- Seats a drone's rotor motor on the end of its arm.
- Datum: where the arm's axis meets the rotor's upright axis; x outward along the arm, z up.
- Arm: carbon tube, 40 mm outside and 36 mm inside, ending at x = 45.5 mm.
- Motor: flat round base, 78 mm across, with M4 threads at x = ±17, y = ±28 mm. They are open from below.
- Lamp: closes the tube's end. Its flange belongs at x = 47 mm, with M3 screws at y = ±14, z = 22 mm.
- Speed controller: its case begins at x = -50 mm, above the tube.
- Loads: 230 N up and 9.5 N m about the rotor's axis. The rotor must stay upright.
- The motor must be removable, and the tube has only a 2 mm wall.
- 8,000 a year, used in rain and fertiliser dust.

Clamping spreads the load over the thin tube better than bolts through it. The section is the same all along: a 47 mm ring, a platform above and a split lug below. An extruded profile therefore gives the form, and sawing, milling, drilling and boring finish it. The bore is 40.04 mm, only 0.04 mm over the tube, and extrusion holds it no closer than some tenths. The die therefore leaves it 1 mm small, and it is bored to size before anodising, so that the clamp bears all round the tube. At 8,000 a year the extrusion die is cheap beside milling each mount from a block.

The piece is 94 mm long, from x = -47 to 47 mm, so the motor's torque acts on a long grip. Three M4 screws close a 3 mm slit. An M3 screw through the platform and the tube's wall keeps the rotor upright even if the clamp slackens.

The platform is 68 mm wide and its wings are 5 mm thick. Its top lies at z = 28 mm, which leaves room for the motor's screw heads beside the ring. Each screw carries only 230 / 4 = 58 N of the lift.

Windows through the ring's sides and trimmed platform corners save mass at the arm's end. 6061-T6 extrudes well and is anodised.

The part in build123d (millimetres):

```python
"""Motor mount."""

import math
from collections import namedtuple
from build123d import *

TUBE_D = 40
CORNERS = [(1, -1), (-1, -1), (1, 1), (-1, 1)]
MOUNT_FROM, MOUNT_TO, MOUNT_TOP, MOUNT_D, MOUNT_WING = -47, 47, 28, 47, 34
LUG_HALF, LUG_LOW, SLIT, CLAMP_Z, CLAMP_XS = 7, -33, 3, -28, (-32, -4, 24)
LUG_XS = (-39, 31)
CLOCK_X = -43  # a screw through mount and tube keeps the rotor upright
WINDOW_XS, WINDOW = (-20, 20), (14, 22)
MOTOR_SCREWS = [(x, y) for x in (-17, 17) for y in (-28, 28)]
LAMP_SCREW = (14, 22)
X, Y, Z = Vector(1, 0, 0), Vector(0, 1, 0), Vector(0, 0, 1)
CUT = Mode.SUBTRACT
PITCH = {3: 0.5, 4: 0.7, 5: 0.8, 6: 1, 8: 1.25, 12: 1.75}
Hole = namedtuple("Hole", "at way d depth kind", defaults=["drill"])  # kind: drill, through, flat, ream, ream blind, tap, tap through


def both(half):
    """A whole outline from its +x half."""
    return [*half, *[(-p[0], *p[1:]) for p in reversed(half)]]


def grown(points, grow):
    """A polygon's corners, and the radii that some of them have, with every side moved outward by so much."""
    c = [Vector(*p[:2]) for p in points]
    sides = list(zip(c, c[1:] + c[:1]))
    ways, out = [(b - a).normalized() for a, b in sides], grow * math.copysign(1, sum(a.cross(b).Z for a, b in sides))
    return [(*tuple(at + (a + b).cross(Z) * (out / (1 + a.dot(b))))[:2], *[r + out * math.copysign(1, a.cross(b).Z) for r in p[2:]]) for p, at, a, b in zip(points, c, ways[-1:] + ways, ways)]


def outline(points, r=0, grow=0):
    """A polygon, grown by so much; a third number rounds that corner, r rounds all."""
    points = grown(points, grow) if grow else points
    with BuildSketch() as s:
        Polygon(*[p[:2] for p in points], align=None)
        for p in points:
            if len(p) > 2:
                fillet(s.vertices().sort_by_distance((*p[:2], 0))[0], p[2])
        if r:
            fillet(s.vertices(), r)
    return s.sketch


def slab(points, low, high, plane=Plane.XY, mode=Mode.ADD, r=0, grow=0):
    return extrude(plane.offset(low) * outline(points, r, grow), high - low, dir=plane.z_dir, mode=mode)


def square(xs, ys):
    return [(xs[0], ys[0]), (xs[1], ys[0]), (xs[1], ys[1]), (xs[0], ys[1])]


def block(xs, ys, zs, mode=Mode.ADD, r=0):
    return slab(square(xs, ys), *zs, mode=mode, r=r)


def drill(holes):
    """Cuts holes; threads are plain, the drill runs out under blind threads and fits, and reamed mouths are chamfered."""
    tools = []
    for h in holes:
        r, plane = h.d / 2, Plane(h.at, z_dir=h.way)
        mouth = [(r + 0.3, 0), (r, 0.3)] if h.kind.startswith("ream") else [(r, 0)]
        end = [(r - PITCH[h.d] / 2, h.depth + k * PITCH[h.d]) for k in (0, 3)] if h.kind == "tap" else [(r, h.depth + 2)] * (h.kind == "ream blind")
        profile = [(0, 0), *mouth, (r, h.depth), *end, (0, end[-1][1] if end else h.depth)]
        tools.append(Solid.revolve(Face(Wire.make_polygon([on(plane, a, 0, b) for a, b in profile])), 360, Axis(h.at, h.way)))
    add(tools, mode=CUT)


def on(plane, x, y, z):
    return plane.from_local_coords((x, y, z))


def mount_section():
    """The extruded profile, with its bore at the finished size: a ring with a lug, under a platform."""
    with BuildSketch() as s:
        Circle(MOUNT_D / 2)
        add(outline(both([(19, 0), (19, MOUNT_TOP - 5, 1.5), (MOUNT_WING, MOUNT_TOP - 5, 0.6), (MOUNT_WING, MOUNT_TOP, 0.6)])))
        add(outline(both([(LUG_HALF, LUG_LOW, 1.5), (LUG_HALF, 0)])))
        Circle(TUBE_D / 2 + 0.02, mode=CUT)
    return s.sketch


def mount_holes():
    holes = [Hole((x, y, MOUNT_TOP), -Z, 4.5, 5, "through") for x, y in MOTOR_SCREWS]
    holes += [h for x in CLAMP_XS for h in (Hole((x, LUG_HALF, CLAMP_Z), -Y, 4.5, LUG_HALF - SLIT / 2, "through"), Hole((x, -LUG_HALF, CLAMP_Z), Y, 4, LUG_HALF - SLIT / 2, "tap through"))]
    holes += [Hole((CLOCK_X, 0, MOUNT_TOP), -Z, 3, MOUNT_TOP - TUBE_D / 2 + 0.2, "tap through")]
    return holes + [Hole((MOUNT_TO, s * LAMP_SCREW[0], LAMP_SCREW[1]), -X, 3, 7, "tap") for s in (1, -1)]


def mount_trims():
    """The platform's corners, which are cut back under the motor."""
    return [[(x * 23, y * (MOUNT_WING + 1)), (x * 37, y * 21, 8), (x * 55, y * 21), (x * 55, y * (MOUNT_WING + 1))] for x, y in CORNERS]


with BuildPart() as p:
    extrude(Plane.YZ.offset(MOUNT_FROM) * mount_section(), MOUNT_TO - MOUNT_FROM, dir=X)
    block((MOUNT_FROM, MOUNT_TO), (-SLIT / 2, SLIT / 2), (LUG_LOW, 0), CUT)
    for xs in zip((MOUNT_FROM, MOUNT_TO), LUG_XS):
        block(xs, (-LUG_HALF - 1, LUG_HALF + 1), (LUG_LOW, -MOUNT_D / 2), CUT)
    for trim in mount_trims():
        slab(trim, MOUNT_TOP - 7, MOUNT_TOP, mode=CUT)
    for x in WINDOW_XS:
        slab([(x + a * WINDOW[0] / 2, b * WINDOW[1] / 2) for a, b in ((-1, -1), (1, -1), (1, 1), (-1, 1))], -30, 30, Plane.XZ, CUT, 3.5)
    drill(mount_holes())

result = p.part
```
